- Closes the open end of a swivel joint's housing, keeps its grease in, and centres the joint on the plate that carries it.
- Datum: the carrying plate's face, with heights toward the housing.
- Carrying plate: a 46 mm hole, in some places blind and 5.5 mm deep.
- Housing: a 105 mm flange whose face is at 5 mm, with a 47 mm bore.
- Turning inside: a lock nut of 38 mm, its tab washer of 42 mm, and a shaft end that reaches 2 mm below the datum. The bearing's inner ring starts at 7 mm.
- Eight M6 screws on a 90 mm circle pass from housing to plate.
- Load: up to 11 kN of push on the joint's pin, 88 mm above the datum, leaning up to 79° from the joint's axis.
- 720 a year.

This is a round part with a centring spigot on each side, so it is turned from both sides, and the eight 6.6 mm holes are drilled in a jig. One spigot is 45.9 mm and 5 mm long, for the carrying plate. The other is 46.9 mm and 2 mm long, for the housing. Each has about 0.1 mm of play.

A 43 mm pocket clears the tab washer by 0.5 mm all round. Its floor lies 3 mm below the datum, 1 mm from the shaft end, and leaves 2 mm of metal to shut in the grease.

The push passes through the 5 mm flange, and at full lean it also tilts the joint: 11,000 × sin 79° × 88 / 109,000 mm³ is about 9 N/mm² at the rim. Steel would add only weight, so it is 6061 aluminium.

CAD program (CadQuery, mm):

```python
"""Joint cover. The bright disc under each housing: it shuts in the bearings' grease, and pilots the joint in the base plate or the ring."""

import cadquery as cq

CLEAR = {3: 3.4, 4: 4.5, 5: 5.5, 6: 6.6, 10: 11}
LEAD_IN = 0.5
FLANGE_D = 105
JOINT_PCD = 90
JOINT_SCREWS = 8
COVER_T = 5
COVER_BORE, COVER_FLOOR = 43, -3  # room for the fork's nut and its tab washer
PILOT_D, PILOT_H, PILOT_PLAY = 46, 5, 0.1
TAPER = (25, 47, 15)
TAPER_Z = 7

pilot_r = (PILOT_D - PILOT_PLAY) / 2
spigot_r = (TAPER[1] - PILOT_PLAY) / 2

COVER_OUT = [
    (pilot_r - LEAD_IN, -PILOT_H),
    (pilot_r, -PILOT_H + LEAD_IN),
    (pilot_r, 0),
    (FLANGE_D / 2, 0),
    (FLANGE_D / 2, COVER_T),
    (spigot_r, COVER_T),
    (spigot_r, TAPER_Z - LEAD_IN),
    (spigot_r - LEAD_IN, TAPER_Z),
]

cover = (
    cq.Workplane("XZ")
    .polyline(COVER_OUT + [(COVER_BORE / 2, TAPER_Z), (COVER_BORE / 2, COVER_FLOOR), (0, COVER_FLOOR), (0, -PILOT_H)])
    .close()
    .revolve(360, (0, 0, 0), (0, 1, 0))
)

holes = (
    cq.Workplane("XY")
    .polarArray(JOINT_PCD / 2, 0, 360, JOINT_SCREWS)
    .circle(CLEAR[6] / 2)
    .extrude(COVER_T)
)
cover = cover.cut(holes)

result = cover
```
